A rover's leg hangs from its hip by two side plates, 58 mm apart. The outer one takes the hip's torque; this inner one steadies the leg when the wheel is dragged sideways in a turn, with 23 N at the ground, 346 mm below the hip. At the top it fits over the 12 mm hip shaft, which ends 3 mm beyond the plate's inner face, and a screw with a 15 mm washer clamps it against a 14.5 mm spacer. At the bottom it lies on an aluminium block 42 mm wide and 16 mm high, whose top is 65 mm below the shaft; two M4 threads there are 22 mm apart and 73 mm below the shaft. Keep it flat and light, as the hood passes close by. We make eight a year, for use in dry sand.

Dragging the wheel sideways gives 23 × 0.346 = 8 N m, and plates about 62 mm apart share that as 128 N up in one and down in the other. Some sideways bending comes on top, but flat 6061-T6 sheet will do. It is laser cut, drilled in a jig and anodised.

The thickness follows from the shaft: at 4 mm the plate stands 1 mm above its end, so the washer clamps the plate and not the shaft. The bore is reamed to 12 mm, because play here would let the leg rock. Round it is a 27 mm eye, which supports washer and spacer fully. From there the plate widens to the block's 42 mm. A window leaves two struts about 7 mm wide, which see 128 / (2 × 7 × 4) = 2.3 MPa of direct load, and saves some 10 g. The two 4.2 mm screw holes are a close fit.

The part in build123d (millimetres):

```python
"""Inner yoke plate."""

from collections import namedtuple
from math import cos, hypot, radians, sin, tan
from build123d import *

YOKE_T = 4
YOKE_EYE = 27
YOKE_W = 42
YOKE_TOP = 65
YOKE_H = 16
YOKE_SCREWS = [(x, -YOKE_TOP - YOKE_H / 2) for x in (-11, 11)]
PITCH = {2: 0.4, 2.5: 0.45, 3: 0.5, 4: 0.7, 5: 0.8, 6: 1, 8: 1.25}
TAP_DRILL = {2: 1.6, 2.5: 2.05, 3: 2.5, 4: 3.3, 5: 4.2}
CLOSE = {3: 3.2, 4: 4.2}  # for screws that carry torque in shear
LEAD_IN = 0.4
Holes = namedtuple("Holes", "face points d depth kind", defaults=["through"])


def polar(r, angle):
    return r * cos(radians(angle)), r * sin(radians(angle))


def face_at(origin, out, x=None):
    """A face that looks along out."""
    return Plane(origin, x_dir=x or ((0, 1, 0) if out[0] else (1, 0, 0)), z_dir=out)


def top(z):
    return face_at((0, 0, z), (0, 0, 1))


def broken(outline):
    """The corners of an outline, with each (r, z, c) chamfered by c."""
    points = []
    for k, (r, z, *c) in enumerate(outline):
        for other in (outline[k - 1], outline[(k + 1) % len(outline)]) if c else ():
            run = hypot(other[0] - r, other[1] - z)
            points.append((r + (other[0] - r) * c[0] / run, z + (other[1] - z) * c[0] / run))
        points += [] if c else [(r, z)]
    return points


def half_section(outline):
    with BuildSketch(Plane.XZ) as section:
        with BuildLine():
            Polyline(broken(outline), close=True)
        make_face()
    return section.sketch


def drill_point(d):
    return d / 2 / tan(radians(59))


def hole_outline(holes):
    r, depth = holes.d / 2, holes.depth
    if holes.kind == "tap":
        core, end = TAP_DRILL[holes.d], depth + 3 * PITCH[holes.d]
        return [(0, 0), (r, 0), (r, -depth), (core / 2, -depth), (core / 2, -end), (0, -end - drill_point(core))]
    if holes.kind == "ream":
        core = round(holes.d - 0.2, 1)
        return [(0, 0), (r, 0), (r, -depth), (core / 2, -depth), (core / 2, -depth - 1), (0, -depth - 1 - drill_point(core))]
    if holes.kind == "seat":
        return [(0, 0), (r + LEAD_IN, 0), (r, -LEAD_IN), (r, -depth), (0, -depth)]
    if holes.kind == "sunk":
        return [(0, 0), (2 * r, 0), (r, -r), (r, -depth), (0, -depth)]
    return [(0, 0), (r, 0), (r, -depth), (0, -depth - drill_point(holes.d) * (holes.kind == "blind"))]


def drilled(*groups):
    """What the drills, taps and boring heads take out."""
    cuts = []
    for holes in groups:
        with BuildPart() as cut:
            revolve(half_section(hole_outline(holes)), Axis.Z)
        cuts += [holes.face.location * Pos(x, y) * cut.part.solid() for x, y in holes.points]
    return cuts


def mirrored(point):
    return -point[0], point[1]


PLATE_FOOT_HOLES = Holes(top(YOKE_T), YOKE_SCREWS, CLOSE[4], YOKE_T)
INNER_PLATE_HOLES = [Holes(top(YOKE_T), [(0, 0)], 12, YOKE_T, "ream through"), PLATE_FOOT_HOLES]


def yoke_plate_outline():
    with BuildSketch() as outline:
        Circle(YOKE_EYE / 2)
        eye = polar(YOKE_EYE / 2, 7)
        half = [(YOKE_W / 2, -YOKE_TOP - YOKE_H), (YOKE_W / 2, 3 - YOKE_TOP), eye]
        Polygon(*half, *map(mirrored, reversed(half)), align=None)
        fillet(outline.vertices().group_by(Axis.Y)[0], 4)
        with BuildSketch(mode=Mode.SUBTRACT) as window:
            Polygon((-14, 3 - YOKE_TOP), (14, 3 - YOKE_TOP), (8.5, -18), (-8.5, -18), align=None)
            fillet(window.vertices(), 4)
    return outline.sketch


with BuildPart() as plate:
    extrude(yoke_plate_outline(), amount=YOKE_T)
    add(drilled(*INNER_PLATE_HOLES), mode=Mode.SUBTRACT)

result = plate.part
```
